- A 10-inch lifting propeller that turns anticlockwise seen from above. Each quadcopter uses two: 10,000 a year.
- Heights in mm from the motor's seat, which is 12 across.
- Shaft: 5 across, 16 tall, with an M5 thread on its top 9.
- Lock nut: flange 11 across, 6 high in all.
- The motor below is 36.5 across; its rim lies 3.7 under the seat.
- The next propeller's axis is 259 away, with the same diameter.
- Greatest thrust 38 N at 0.62 N m and about 13,000 rpm; hover at full load is 13 N.
- It must run true without individual balancing.
- Damp grass, dust, and the odd twig.

Three blades with 127 mm pitch share the 38 N, about 13 N each. Glass-filled nylon is stiff enough for thin blades and tougher than a brittle plastic when it meets a twig. Injection moulding repeats the twisted shape. Between the blades the mould's upper half forms the hub's side, which widens 1° toward the seat. Under the blades the lower half forms it, and the same taper would catch there by about 0.1 mm. So the hub has a foot under each blade that tapers the other way: 9.35 mm radius at the seat, and 1° wider toward the blade. That is 0.05 mm outside the rest of the hub, so the step beside a foot doesn't run out to nothing. The feet's ends lean 5°, so that the mould's halves shut on a slope.

The tip radius is 126.93 mm, which leaves 5.1 mm to the next disc. Thickness falls from 3.4 mm near the hub to 0.9 mm at the tip. Blade angle follows the pitch outside 50 mm radius and is held to 22° inside it. Full pitch at 16 mm radius would put the trailing edge some 11 mm below the seat, into the motor.

The hub is 8.4 mm high. The shaft's thread starts at 7 mm, so the nut clamps before it runs out of thread. Three arc pockets keep the hub from moulding thick. They begin at 5.5 mm radius, at the nut flange's edge, so the nut squeezes solid nylon. The bore is reamed to 5.03 mm, which centres the propeller within 0.015 mm. That does not make the blades equal: one that is 1% heavier, 0.04 g at 55 mm radius, pulls sideways with about 4 N at 13,000 rpm. To do without individual balancing, the mould's three blade cavities must be matched on trial mouldings, and a few propellers of each batch checked on a balancing pin.

CAD program (build123d, mm):

```python
"""Propeller CCW."""

import functools
import math
from build123d import *

UP = (Align.CENTER, Align.CENTER, Align.MIN)
SIDES = (1, -1)  # a blade's upper and lower surfaces
PROP_PITCH, BLADES = 127, 3
HUB_D, HUB_H, HUB_DRAFT = 18.6, 8.4, 1
FOOT_D, SHUT_OFF = 18.7, 5  # under a blade the mould's lower half forms the hub's side, so a foot there widens upward; its ends lean for the shut-off
HUB_BORE, HUB_MOUTH = 5.03, 5.6  # reamed for the 5 mm motor shaft
POCKET_R, POCKET_W, POCKET_DEPTH, POCKET_ARC = 6.8, 2.6, 6, 66  # outside the nut's flange, so that it clamps solid nylon
STEEPEST, CAMBER, EDGE_LAND = 22, 0.035, 0.6
BLADE = [(5, 6, -4.6, 6.6, 3), (10, 7.2, -5.4, 7.1, 3.4), (16, 8.2, -6.2, 7.6, 3.4), (22, 9, -7.3, 8, 3.2), (28, 9.5, -8.4, 8.2, 3), (35, 10, -9.4, 8.4, 2.8),
         (42, 10.3, -9.8, 8.5, 2.6), (50, 10.6, -9.1, 8.5, 2.4), (60, 10.8, -8.2, 8.4, 2.2), (70, 10.7, -7.3, 8.3, 2), (80, 10.3, -6.4, 8.1, 1.8),
         (90, 9.7, -5.6, 7.9, 1.6), (100, 8.6, -4.8, 7.6, 1.4), (110, 7.1, -4, 7.3, 1.3), (117, 5.7, -3.5, 7.1, 1.2), (122, 4.5, -3.2, 6.9, 1.1),
         (125, 3, -3, 6.6, 1), (126.9, 0, -2.8, 6.1, 0.9)]


def camber_point(row, f):
    """The point of a blade's mean line at the share f of its chord."""
    r, lead, trail, z, _ = row
    chord, slope = lead - trail, min(PROP_PITCH / (2 * math.pi * r), math.tan(math.radians(STEEPEST)))
    return Vector(r, lead - chord * f, z + chord * (4 * CAMBER * f * (1 - f) - slope * f))


def blade_section(row):
    shares = (0, 0.05, 0.15, 0.33, 0.55, 0.8, 1)
    half = [Vector(0, 0, (EDGE_LAND + (row[4] - EDGE_LAND) * 2.6 * math.sqrt(f) * (1 - f)) / 2) for f in shares]
    back, face = ([camber_point(row, f) + h * s for f, h in zip(shares, half)] for s in SIDES)
    return Wire([Edge.make_spline(back, parameters=list(shares)), Edge.make_line(back[-1], face[-1]),
                 Edge.make_spline(face[::-1], parameters=[1 - f for f in shares[::-1]]), Edge.make_line(face[0], back[0])])


def foot_section(row):
    """A section of the room under a blade, from inside the blade to below the seat; it reaches just past both edges and widens downward."""
    lead, trail = (camber_point(row, f) for f in (-0.02, 1.02))
    lean = math.tan(math.radians(SHUT_OFF))
    low = [p + Vector(0, s * lean, -1) * (p.Z + 1) for p, s in ((trail, -1), (lead, 1))]
    return Wire.make_polygon([lead, trail, *low])


@functools.cache
def make_propeller_ccw():
    blade = Solid.make_loft([blade_section(row) for row in BLADE])
    under_blade = Solid.make_loft([foot_section(row) for row in BLADE[:2]])
    with BuildPart() as foot:
        Cone(FOOT_D / 2, FOOT_D / 2 + HUB_H * math.tan(math.radians(HUB_DRAFT)), HUB_H, align=UP)
        add(under_blade, mode=Mode.INTERSECT)
    with BuildPart() as prop:
        Cone(HUB_D / 2, HUB_D / 2 - HUB_H * math.tan(math.radians(HUB_DRAFT)), HUB_H, align=UP)
        with PolarLocations(0, BLADES):
            add(foot.part)
            add(blade)
        with BuildSketch():
            with PolarLocations(0, BLADES, 60):
                SlotArc(Edge.make_circle(POCKET_R, start_angle=-POCKET_ARC / 2, end_angle=POCKET_ARC / 2), POCKET_W)
        extrude(amount=POCKET_DEPTH, taper=HUB_DRAFT, mode=Mode.SUBTRACT)
        with Locations(-Plane.XY):
            CounterSinkHole(HUB_BORE / 2, HUB_MOUTH / 2, counter_sink_angle=90)
    return prop.part


result = make_propeller_ccw()
```
